Design the shaft that drives one wheel, 3,000 a year. It takes up to 16,170 Nm from the planet carrier to the wheel, and it carries no wheel load, as the hub has its own bearings on a hollow spindle.

Sizes run outward from the middle of the axle:
- carrier spline, 40 teeth, module 1.5, 20°, from 192 to 236 mm, entered blind from outside;
- spindle bore 64 mm, opening to 68 mm over its last 2 mm and ending at 589 mm;
- hub face at 595.5 mm, 204 mm across, with a 126 mm bore, an O-ring groove from 135 to 143 mm, and eight M10 holes on a 180 mm circle, midway between the studs;
- eight 14.3 mm wheel studs on a 165.1 mm circle, standing out of the hub;
- wheel face at 609.5 mm; the wheel is centred on a 124 mm pilot.

The wheel must sit flat. The shaft has to come out with the hub still in place. Mud and water outside, oil inside.

The spindle bore sets the size. The spline is 63 mm over its tips and just passes through 64 mm. Behind it the stem is 56 mm, slightly under the spline's roots, so the hob runs out. At 16,170 Nm the stem has 469 MPa in shear, which calls for 42CrMo4, forged with its flange, turned, splined and induction hardened.

A 4 mm chamfer on the spline finds the carrier blind. A 10 mm radius carries the stem into the flange.

The flange is 14 mm thick and lies between hub and wheel, so the torque goes straight to the wheel. A 125.94 mm spigot, 5 mm long, centres it in the hub, and a 124 mm pilot centres the wheel. Eight M10 screws hold it to the hub. Their heads sit 0.6 mm below the face, so the wheel lies flat. Two holes tapped M8, drawn plain at 8 mm, are for a puller. The pilot's end has a shallow ring-shaped hollow, crossed by a bar.

The model, in CadQuery:

```python
"""Axle shaft."""

from math import acos, cos, degrees, pi, radians, sin, tan
import cadquery as cq

PLAY = 0.06
SHAFT_SPLINE = (40, 1.5)
SPLINE_PLAY = 0.12
SPACER_SEAT = 192
SPINDLE_END = 589
HUB_D = 204
HUB_FACE = 595.5
WHEEL_FACE = 609.5
PILOT_D = 124
PILOT_FACE = 624.5
STUDS = 8
STUD_PCD = 165.1
SHAFT_SCREW_PCD, SHAFT_SCREW_SEAT, PULLER_PCD, PULLER_ANGLE = 180, WHEEL_FACE - 10.6, 154, -32
DISH_IN, DISH_OUT, DISH_BAR, DISH_DEPTH, DISH_CORNER, DISH_STEP = 18, 38, 8, 2, 3.5, 5
SHAFT_D, SHAFT_END, SHAFT_SPLINE_TO, SHAFT_SPIGOT, SPIGOT_BORE, SHAFT_LEAD = 56, SPACER_SEAT + 0.5, 240, SPINDLE_END + 1.5, 126, 4


def polar(r, angle):
    return r * cos(radians(angle)), r * sin(radians(angle))


def outline(points):
    """A flat shape through (x, y) or (x, y, corner)."""
    corners = [p[:2] for p in points]
    shape = cq.Sketch().polygon([*corners, corners[0]])
    for x, y, size in (p for p in points if len(p) == 3):
        corner = shape.reset().vertices(cq.selectors.NearestToPointSelector((x, y, 0)))
        shape = corner.fillet(size) if size > 0 else corner.chamfer(-size)
    return shape.reset()


def turned(outside):
    """A body of revolution; the profile rises along z."""
    profile = outline([(d / 2, *rest) for d, *rest in outside])
    return cq.Workplane("XZ").placeSketch(profile).revolve(360, (0, 0, 0), (0, 1, 0))


def spur(sketch, teeth, module, thinner=0.0, addendum=1.0, dedendum=1.25):
    """Draws the outline of 20 degree involute teeth, one of them on the x axis."""
    pitch = teeth * module / 2
    base, root, tip = pitch * cos(radians(20)), pitch - dedendum * module, pitch + addendum * module

    def involute(r):
        a = acos(base / max(r, base))
        return tan(a) - a

    def half(r):
        return degrees((pi * module / 2 - thinner) / (2 * pitch) + involute(pitch) - involute(r))

    low = max(base, root)
    radii = [low + (tip - low) * t for t in (0, 0.1, 0.3, 0.6, 1)]
    step = 360 / teeth
    sketch = sketch.moveTo(*polar(root, -half(low)))
    for k in range(teeth):
        a = k * step
        if root < low:
            sketch = sketch.lineTo(*polar(low, a - half(low)))
        sketch = (
            sketch.spline([polar(r, a - half(r)) for r in radii[1:]], includeCurrent=True)
            .threePointArc(polar(tip, a), polar(tip, a + half(tip)))
            .spline([polar(r, a + half(r)) for r in reversed(radii[:-1])], includeCurrent=True)
        )
        if root < low:
            sketch = sketch.lineTo(*polar(root, a + half(low)))
        sketch = sketch.threePointArc(polar(root, a + step / 2), polar(root, a + step - half(low)))
    return sketch.close()


def tip_d(teeth, module):
    return module * (teeth + 2)


def spline_cut(spline, start, end):
    """What the hob takes from a shaft."""
    blank = cq.Workplane("XY", origin=(0, 0, start)).circle(tip_d(*spline) / 2 + 1)
    return spur(blank, *spline, thinner=SPLINE_PLAY / 2, addendum=1.1).extrude(end - start)


SHAFT_STEM = [(tip_d(*SHAFT_SPLINE), SHAFT_END, -SHAFT_LEAD), (tip_d(*SHAFT_SPLINE), SHAFT_SPLINE_TO), (SHAFT_D, SHAFT_SPLINE_TO + 12, 10), (SHAFT_D, SHAFT_SPIGOT, 10),
              (SPIGOT_BORE - PLAY, SHAFT_SPIGOT, -0.5), (SPIGOT_BORE - PLAY, HUB_FACE), (HUB_D, HUB_FACE, -0.5)]
SHAFT_HEAD = [(HUB_D, WHEEL_FACE, -2.5), (PILOT_D, WHEEL_FACE, 1), (PILOT_D, PILOT_FACE, -1.5)]


def dish(inset):
    """A ring-shaped hollow in the end of the pilot, parted by a bar."""
    return (
        cq.Sketch()
        .circle(DISH_OUT - inset)
        .circle(DISH_IN + inset, mode="s")
        .rect(PILOT_D, DISH_BAR + inset, mode="s")
        .reset()
        .vertices()
        .fillet(DISH_CORNER)
        .reset()
    )


shaft = (
    turned([(0, SHAFT_END), *SHAFT_STEM, *SHAFT_HEAD, (0, PILOT_FACE)])
    .cut(spline_cut(SHAFT_SPLINE, SHAFT_END, SHAFT_SPLINE_TO + 14))
    .cut(turned([(0, SHAFT_END), (7, SHAFT_END), (0, SHAFT_END + 6)]))
)

face, through = cq.Workplane("XY", origin=(0, 0, WHEEL_FACE)), WHEEL_FACE - HUB_FACE
shaft = shaft.copyWorkplane(face).polarArray(STUD_PCD / 2, 0, 360, STUDS).hole(15, through)
shaft = (
    shaft.copyWorkplane(face)
    .polarArray(SHAFT_SCREW_PCD / 2, 180 / STUDS, 360, STUDS)
    .cboreHole(11, 17, WHEEL_FACE - SHAFT_SCREW_SEAT, through)
)
shaft = shaft.copyWorkplane(face).polarArray(PULLER_PCD / 2, PULLER_ANGLE, 360, 2).hole(8, through)

for k in range(2):
    hollow = (
        cq.Workplane("XY", origin=(0, 0, PILOT_FACE))
        .placeSketch(dish(k * DISH_STEP))
        .extrude(-(k + 1) * DISH_DEPTH)
    )
    shaft = shaft.cut(hollow)

result = shaft
```
